- A drain port in a vessel's stern must let water out of a cargo well and keep a following sea from running in. This part does both, unattended.
- Datum: the centre of the port on the stern plate's outer face. The plate leans 30° forward from vertical, so its face looks aft and up.
- The port measures 242 mm across and 164 mm along the slope.
- The stern plate is backed by three M6 threads in a level row, 110 mm apart, 120 mm up the slope from the datum.
- An aluminium strip, 280 × 24 × 4 mm, lies under the heads of the three screws, centred on their row, and clamps the part to the plate.
- Room: a hatch lid's edge lies 170 mm inboard.
- Only a few centimetres of water may be needed to open it.
- Sun, salt and frost; no maintenance between dockings.
- Twelve a year.

A hinged metal lid would have a pin to seize in salt. A sheet of rubber is its own hinge, and on a plate that leans 30° its weight lays it shut. EPDM stands sun, salt water and frost.

I cut it from 4 mm sheet, 280 × 230 mm. With its stiffener it weighs about 0.6 kg, so half of that, some 3 N, presses it on the plate. To lift it about the strip's edge takes 3 N × 0.105 m = 0.31 N m, and 4 cm of water in the port gives 2.2 N × 0.175 m = 0.38 N m. Centred on the port, it laps 19 mm at each side and 16 mm below, and it stays 30 mm clear of the hatch lid.

Three 6.6 mm holes lie 12 mm under the top edge, on the row of threads. The strip clamps the rubber from the top edge to 12 mm below the holes; under the strip, 11 mm of it is free to bend before the stiffener starts. The corners are rounded to 6 mm so that no sharp point curls up.

Rubber alone doesn't keep a following sea out. With E about 5 MPa, a strip of 4 mm rubber across the port's 164 mm would sag 5qL⁴/384EI = 0.35 m under only 0.1 m of water (1 kPa), so it has next to no stiffness, and a sea folds it into the port past its 16 mm lap. So a stiffener, a 2 mm aluminium plate 270 mm across and 190 mm along the slope, is riveted to its outer face, starting 11 mm below the strip. By the same sum, with E 70 GPa, it sags 0.2 mm, and it laps the port by 14 mm at each side, 15 mm above and 11 mm below. Six 4.8 mm aluminium blind rivets hold it, with 12 mm aluminium washers on the rubber; they all lie inside the port, so that they don't hold the flap off the stern plate. The stiffener is a piece of its own, as the strip is. Its corners are rounded to 6 mm, and its six 5 mm holes, centred on it, lie in two level rows 120 mm apart, 100 mm from hole to hole. The model below is the rubber sheet, with holes to match. Whether a heavy following sea can then still push it into the port has to be tried afloat.

CAD program (build123d, mm):

```python
"""Scupper flap, a rubber sheet with holes for its stiffener's rivets. Lies shut on the sloping transom, against a following sea.

The origin is the middle screw hole, on the face that lies on the plate, 120 mm up the slope from the port's centre; y points up the slope, z outward.
"""

from build123d import *

GASKET = 4
CLEAR = {3: 3.4, 4: 4.5, 5: 5.5, 6: 6.6, 8: 9, 10: 11, 12: 13.5, 16: 17.5, 20: 22}  # ISO 273
FLAP = (280, 230)
FLAP_STRIP = 24
FLAP_SCREWS = (-110, 0, 110)
FLAP_THREAD_PLACES = [Pos(x, 0) for x in FLAP_SCREWS]
STIFFENER, STIFFENER_GAP = (270, 190), 11  # a separate aluminium plate on the outer face; the gap under the strip is the hinge
STIFFENER_Y = -FLAP_STRIP / 2 - STIFFENER_GAP - STIFFENER[1] / 2
RIVET_HOLE, RIVET_GRID = 5, (100, 120, 3, 2)  # for 4.8 mm rivets, all inside the port
length = FLAP[1]
thickness = GASKET
hole = CLEAR[6]

with BuildPart() as layer:
    with BuildSketch():
        with Locations((0, (FLAP_STRIP - length) / 2)):
            RectangleRounded(FLAP[0], length, 6)
        with Locations(FLAP_THREAD_PLACES):
            Circle(hole / 2, mode=Mode.SUBTRACT)
        with Locations((0, STIFFENER_Y)), GridLocations(*RIVET_GRID):
            Circle(RIVET_HOLE / 2, mode=Mode.SUBTRACT)
    extrude(amount=thickness)

result = layer.part
```
